The control cabinet on a rail cart needs a front cover that keeps out dust and carries the operator's controls: a stop button, a selector and a start button, all for 22.5 mm holes, with labels 32 x 62. The cabinet's front is 600 x 500. Behind the cover's outer face, a sealing lip ends at 5.5 and the cabinet's frame lies at 21.5. It swings upward on two 4 mm pins, whose axis is 242 above the middle and 10.5 behind the face. A quarter-turn lock, also for a 22.5 mm hole, has a tongue reaching 42, which must catch behind the frame's edge, 225 below the middle. 20 a year.

A shallow pan does this in 1.5 mm DC01: laser-cut, four sides folded, corners welded shut against dust. The flanges stiffen the sheet and hold the hinge pins, so no separate hinge leaf is needed. They are 16 deep, which covers the lip and stops 5.5 short of the frame. The sheet's inner face is 4 mm from the lip, so a 6 mm foam strip is pressed by 2.

The hinge holes are 4.3 in diameter, in the two side flanges. The lock's hole is 198 below the middle, which puts the tongue 15 mm behind the frame's edge.

The three control holes are in a row 30 above the middle, 140 apart. That leaves more than 100 mm between labels, so a gloved hand can hit the stop button without touching its neighbour.

The model, in FreeCAD:

```python
"""Door."""

import math

import FreeCAD as App
import Part
from FreeCAD import Vector

cabinet = (600, 500, 208)
sheet_t = 1.5
corner_gap = 0.2
door_face, door_depth = 231, 16
hinge_at = (242, 220.5)
hinge_hole = 4.3
button_hole = 22.5
button_pitch = 140
button_rise = 30
lock_rise = -198


def flange(edge, bent, straight, height, t, r):
    """A flange folded up from the sheet's edge: the bend is `bent` long, the upright `straight`."""
    centre = Vector(edge - r - t, -bent / 2, r + t)
    down, out = Vector(0, 0, -1), Vector(1, 0, 0)
    middle = (down + out) * math.sqrt(0.5)
    outer, inner = r + t, r
    profile = Part.Wire([
        Part.Arc(centre + down * outer, centre + middle * outer, centre + out * outer).toShape(),
        Part.LineSegment(centre + out * outer, centre + out * inner).toShape(),
        Part.Arc(centre + out * inner, centre + middle * inner, centre + down * inner).toShape(),
        Part.LineSegment(centre + down * inner, centre + down * outer).toShape(),
    ])
    fold = Part.Face(profile).extrude(Vector(0, bent, 0))
    upright = Part.makeBox(t, straight, height - r - t, Vector(edge - t, -straight / 2, r + t))
    return fold.fuse(upright)


def pan(size, sides=(0, 90, 180, 270)):
    """A sheet with flanges folded up on these sides; the corners are welded."""
    bend = 2 * sheet_t
    sheet = Part.makeBox(size[0] - 2 * bend, size[1] - 2 * bend, sheet_t,
                         Vector(bend - size[0] / 2, bend - size[1] / 2, 0))
    for side in sides:
        reach, along = size[:2] if side % 180 == 0 else size[1::-1]
        fold = flange(reach / 2, along - 2 * bend, along - 2 * (sheet_t + corner_gap), size[2], sheet_t, sheet_t)
        sheet = sheet.fuse(fold.rotated(Vector(0, 0, 0), Vector(0, 0, 1), side))
    return sheet.removeSplitter()


button_holes = [(k * button_pitch, button_rise) for k in (-1, 0, 1)]
door_hinge_z = door_face - hinge_at[1]

door = pan((*cabinet[:2], door_depth))
holes = [Part.makeCylinder(button_hole / 2, door_depth + 2, Vector(x, y, -1))
         for x, y in (*button_holes, (0, lock_rise))]
holes.append(Part.makeCylinder(hinge_hole / 2, cabinet[0] + 2,
                               Vector(-cabinet[0] / 2 - 1, hinge_at[0], door_hinge_z), Vector(1, 0, 0)))
door = door.cut(holes)

result = door
Part.show(result)
```
